This wheel carries a rubber tread on a duct crawler and must reach back over the fixed cover that holds its bearing. Distances run outwards along the axle from the cover's inner end.
- Cover, standing still: 78 dia to 13.5, tapering to 57 dia at 20, then a 29 dia boss to 29.8.
- Tread: 87 bore, 34 wide, bonded on from 5.5 to 39.5. It must not creep inwards.
- Hub: 16 dia pilot from 30.3, flange 31.6 dia seating at 35; eight M2.5 screws and a 2.5 dowel on 25 dia.
- Axle nut, 16 across flats, ends at 45.5; it needs a socket and shelter from knocks.
- Nothing beyond 45.5.
- Up to 85 N radially, 1.2 N m; wet lint and grit.
- Two per crawler, 200 a year.

The tread's middle has to lie over the bearing, so the wheel is a dish: a web far out at the hub and a rim reaching back over the cover. I turn it from aluminium bar. Rim and hub pilot are cut in one chucking so that the tread runs true, and the inside is then hollowed with the wheel held on its own rim.

The hollow follows the cover with 1.2 mm of radial gap. That leaves 3.3 mm of rim under the 87 mm seat. A lip, 89.5 in diameter and 1 mm wide, stops the tread at the inner end.

The web is 4.5 mm thick and tapped through for the eight screws. At 1.2 N m each sees only 1.2 / (8 × 0.0125) = 12 N. The outer recess is 32 mm wide, chamfered to 40 at its mouth, and 10.5 deep, so hub and nut don't stand out. The outer face is bevelled down to 74 mm. Clear anodised.

The part in CadQuery (millimetres):

```python
"""Wheel, with z outwards from its rim's inner end, which lies 4.5 out from the cover's inner end.

Sizes named _X run from the crawler's middle, where the cover's inner end is at 43.5.
"""

import math
import cadquery as cq

WIDTH = 178
EDGE = 0.5  # edge break and lead-in
BREAK = 0.3  # the same on the tread's lip
PRESS = 0.02  # what a dowel is tight in its hole
BARREL_L = 87
BARREL_END = BARREL_L / 2
COVER_D = 78
COVER_RIM_L = 13.5
COVER_DOME_D = 57
COVER_DOME_L = 20
BOSS_D = 29
RIM_D = 87
WHEEL_X = 48
WHEEL_L = WIDTH / 2 - WHEEL_X
FACE_D, BEVEL_L, RECESS_D, RECESS_MOUTH, RECESS_BEVEL = 74, 5.5, 32, 40, 3
WEB_X, WEB_T, WHEEL_GAP = 74, 4.5, 1.2
TREAD_X = 49
RIM_LIP_D = 89.5
HUB_PILOT_D = 16
HUB_PCD = 25
HUB_SCREWS = 8
HUB_DOWEL_D = 2.5


def polar(radius, angle):
    return radius * math.cos(math.radians(angle)), radius * math.sin(math.radians(angle))


HUB_HOLES = [polar(HUB_PCD / 2, 360 * k / HUB_SCREWS) for k in range(HUB_SCREWS)]
HUB_DOWEL_AT = polar(HUB_PCD / 2, 180 / HUB_SCREWS)
WHEEL_OUTSIDE = [
    (RIM_LIP_D / 2 - BREAK, 0), (RIM_LIP_D / 2, BREAK), (RIM_LIP_D / 2, TREAD_X - WHEEL_X),
    (RIM_D / 2, TREAD_X - WHEEL_X), (RIM_D / 2, WHEEL_L - BEVEL_L), (FACE_D / 2, WHEEL_L),
]
WHEEL_RECESS = [
    (RECESS_MOUTH / 2, WHEEL_L), (RECESS_D / 2, WHEEL_L - RECESS_BEVEL), (RECESS_D / 2, WEB_X + WEB_T - WHEEL_X),
    (HUB_PILOT_D / 2 + EDGE, WEB_X + WEB_T - WHEEL_X), (HUB_PILOT_D / 2, WEB_X + WEB_T - WHEEL_X - EDGE), (HUB_PILOT_D / 2, WEB_X - WHEEL_X),
]
WHEEL_HOLLOW = [(r + WHEEL_GAP, x - WHEEL_X) for r, x in [  # follows the end cover
    (COVER_D / 2 + EDGE, WHEEL_X), (COVER_D / 2, WHEEL_X + EDGE), (COVER_D / 2, BARREL_END + COVER_RIM_L + WHEEL_GAP),
    (COVER_DOME_D / 2, BARREL_END + COVER_DOME_L + WHEEL_GAP), (BOSS_D / 2, BARREL_END + COVER_DOME_L + WHEEL_GAP), (BOSS_D / 2, WEB_X),
]]

result = (
    cq.Workplane("XZ")
    .polyline(WHEEL_OUTSIDE + WHEEL_RECESS + WHEEL_HOLLOW[::-1])
    .close()
    .revolve(360, (0, 0, 0), (0, 1, 0))
    .copyWorkplane(cq.Workplane("XY", origin=(0, 0, WEB_X + WEB_T - WHEEL_X)))
    .pushPoints(HUB_HOLES)
    .hole(2.5, WEB_T)
    .pushPoints([HUB_DOWEL_AT])
    .hole(HUB_DOWEL_D - PRESS, WEB_T)
)
```
